- Carries three flat inductive switches on the front edge of a moving beam: two travel limits and a middle mark.
- Switch centres: 0 and ±232 mm from the beam's middle, on a line 28 mm below its top.
- Each switch is 28 × 11 mm and 16.5 mm deep, weighs 10 g and has two M3 holes 18 mm apart.
- A stainless steel flag, 40 mm wide, passes in front. Its middle travels 215 mm to each side of the beam's middle, up to the buffers. Its face runs 23.5 mm from the beam's edge, and the switches sense mild steel up to 5 mm away.
- Room: a scale ends 13 mm above the switch line, the beam ends 20 mm below it, and cable cleats stand 289 mm to each side.
- 12 a year, dry room, acceleration 15 m/s².

One strip for all three switches keeps their spacing fixed by its drilled holes, where separate brackets would each need setting.

Thickness sets the sensing gap. Of the 23.5 mm to the flag, the switch takes 16.5 mm and a 4.76 mm strip takes its share, which leaves 2.2 mm: safely clear of the flag and within the roughly 3.5 mm at which such a switch still senses stainless steel. The same thickness gives the M3 screws 4 mm of thread without their tips touching the beam.

The strip is 564 × 15 mm. It ends 7 mm short of the cable cleats and stays 5.5 mm below the scale. Four M4 button screws, 176 mm apart, fix it beside the switches; their low heads stay far behind the flag.

Stainless sheet needs no coating that would clog small threads. It is laser cut, drilled, tapped and passivated, with no bends.

The model, in CadQuery:

```python
"""Switch rail."""

import cadquery as cq

CLEARANCE = {3: 3.4, 4: 4.5, 5: 5.5, 6: 6.6, 8: 9, 10: 11, 12: 13.5, 16: 17.5}


def pair(half, middle=0):
    return (middle - half, middle + half)


def row(count, pitch, middle=0):
    return [middle + (k - (count - 1) / 2) * pitch for k in range(count)]


X_HALF_TRAVEL = 215
SWITCH_RAIL = (564, 15, 4.76)
SWITCH_RAIL_SCREWS = [(x, 0) for x in row(4, 176)]
X_SWITCHES = row(3, X_HALF_TRAVEL + 17)  # each trips as the flag's edge passes its middle, the outer ones 3 before the buffers
X_SWITCH_SCREWS = [(x, 0) for middle in X_SWITCHES for x in pair(9, middle)]

strip = (
    cq.Workplane("XZ")
    .box(*SWITCH_RAIL, centered=(True, True, False))
    .edges("|Y")
    .fillet(2)
    .faces("<Y")
    .workplane(origin=(0, 0, 0))
    .pushPoints(SWITCH_RAIL_SCREWS)
    .hole(CLEARANCE[4])
    .faces("<Y")
    .workplane(origin=(0, 0, 0))
    .pushPoints(X_SWITCH_SCREWS)
    .hole(3)
)

result = strip
```
